- Seals a screw cap on a spray tank's filler neck, against slosh and up to 30 mbar.
- Datum: the neck's end face, on its axis. The face is flat, from 60 mm inside to the root of a 68 mm thread, about 65 mm.
- The cap is tightened by hand until its flat underside lies 1.6 mm above that face. Round it runs a seat 64.9 mm across and 1.4 mm deep.
- The cap turns on the seal each time it is closed, several times an hour. The seal must stay in the cap when it is off, and be changed by hand.
- Water-based crop chemicals, sun, 0 to 45 °C.
- 1,500 a year, plus spares.

A flat ring does this: both faces are flat and the pressure is tiny. I cut it from 2 mm EPDM sheet on a steel-rule die, which is cheap to make and also serves for spares. EPDM stands water, weather and water-based sprays; it swells in mineral oil, so oil-rich mixes will shorten its life.

The 1.6 mm gap squeezes 2 mm of rubber by 0.4 mm, or 20 percent, enough to seal. To keep the cap easy to turn, the sheet must be soft, 40 Shore A: on the 490 mm² of the neck's face it pushes back with about 250 N, and with wet friction of 0.25 on the seal and 0.2 in the thread the cap closes at about 4 N m. The usual 60 to 70 Shore A would take two to three times that, too much for a hand. The ring is 65.8 mm outside, 0.9 mm larger than the seat, so that it stays in the open cap. Die-cut rubber varies by some 0.4 mm either way and the moulded seat by 0.2 mm, which leaves a press of at least 0.3 mm; at 65 mm outside, a small ring would be 0.5 mm loose and drop out. The tightest ring has a press of 1.5 mm, about 2 percent, and still goes in by hand. It stands 0.6 mm proud of the seat, so the neck meets rubber before plastic. In the seat the 55 mm bore closes to about 54 mm and reaches 3 mm inside the neck's edge all round, which leaves room for an off-centre cap.

The part in build123d (millimetres):

```python
"""Cap gasket."""

from build123d import *

FILLER_D = 68
NECK_PITCH = 3
GASKET_D = FILLER_D - NECK_PITCH + 0.8  # 0.9 over the cap's seat, whose press holds it in the open cap
GASKET_BORE = 55
GASKET_T = 2  # EPDM sheet, 40 Shore A


def discs(points, d):
    return [Pos(x, y) * Face(Wire.make_circle(d / 2)) for x, y in points]


def pad(faces, z0, z1, draft=0, mode=Mode.ADD, plane=Plane.XY):
    """Extrudes from z0, where the faces are true to size, to z1; they narrow by the draft on the way."""
    faces, over = faces if isinstance(faces, list) else [faces], Rot(180 * (z1 < z0), 0, 0)
    prisms = [extrude(f if z1 > z0 else -f.mirror(Plane.XZ), amount=abs(z1 - z0), taper=draft, mode=Mode.PRIVATE) for f in faces]
    return add([plane.offset(z0).location * over * p.solid() for p in prisms], mode=mode)


def pocket(faces, z0, z1, draft=0, plane=Plane.XY):
    return pad(faces, z0, z1, draft, Mode.SUBTRACT, plane)


ORIGIN = [(0, 0)]
bore = GASKET_BORE
d = GASKET_D
t = GASKET_T
z = 0

with BuildPart() as part:
    pad(discs(ORIGIN, d), z, z + t)
    pocket(discs(ORIGIN, bore), z, z + t)

result = part.part
```
